This part hangs a small shelf from the side rail of a wheeled machine base; a mast stands on the shelf. Measured from the rail's top edge and outer face, the rail is 40 mm high, the shelf is 8 mm thick with its top 114 mm down, and the mast's flat inner face slides up and down 7 mm out from the rail. The mast presses on the shelf with 1.1 kN, 40 mm out from the rail's face, in wet and dirty site conditions; 800 are needed a year, two to a machine.

With 7 mm between rail and mast, only a flat plate fits. It is laser cut from 6 mm S235 and welded to both neighbours, which leaves 1 mm for the mast to slide past.

The plate is 122 mm high: flush with the rail's top, and down to the shelf's underside, so both can be welded over their full height.

The load acts 37 mm from the plate's middle and bends it with 1100 × 37 = 41 N m. At 90 mm wide and 6 mm thick the section modulus is 540 mm³, so the stress is 75 MPa. A 4 mm plate would reach about 174 MPa, too close to yield for a machine that gets bumped over thresholds. The corners are rounded by 3 mm, and the paint goes on after welding.

The model, in FreeCAD:

```python
"""Mast plate, drawn lying flat.

x runs along the rail and y up, from the plate's middle, 61 below the rail's top edge; z = 0 is the face that lies on the rail.
"""

import FreeCAD as App
import Part
from FreeCAD import Vector

CASTOR_H = 128  # the castors' height, from the floor to the rail's underside
BASE_Z = CASTOR_H
BASE_TUBE = 40
BASE_TOP = BASE_Z + BASE_TUBE
PLATE, TAPPED_PLATE = 6, 8  # thickness of this plate, and of the shelf
POST_Z = 70
JACK_FLANGE = 16
SHOE_Z = POST_Z - JACK_FLANGE
MAST_PLATE_W = 90

MAST_PLATE_Z = (SHOE_Z - TAPPED_PLATE, BASE_TOP)
size = (MAST_PLATE_W, MAST_PLATE_Z[1] - MAST_PLATE_Z[0], PLATE)
corner = 3

plate = Part.makeBox(*size, Vector(-size[0] / 2, -size[1] / 2, 0))
upright = [e for e in plate.Edges if abs(e.CenterOfMass.z - size[2] / 2) < 0.01]
plate = plate.makeFillet(corner, upright)

result = plate
Part.show(result)
```
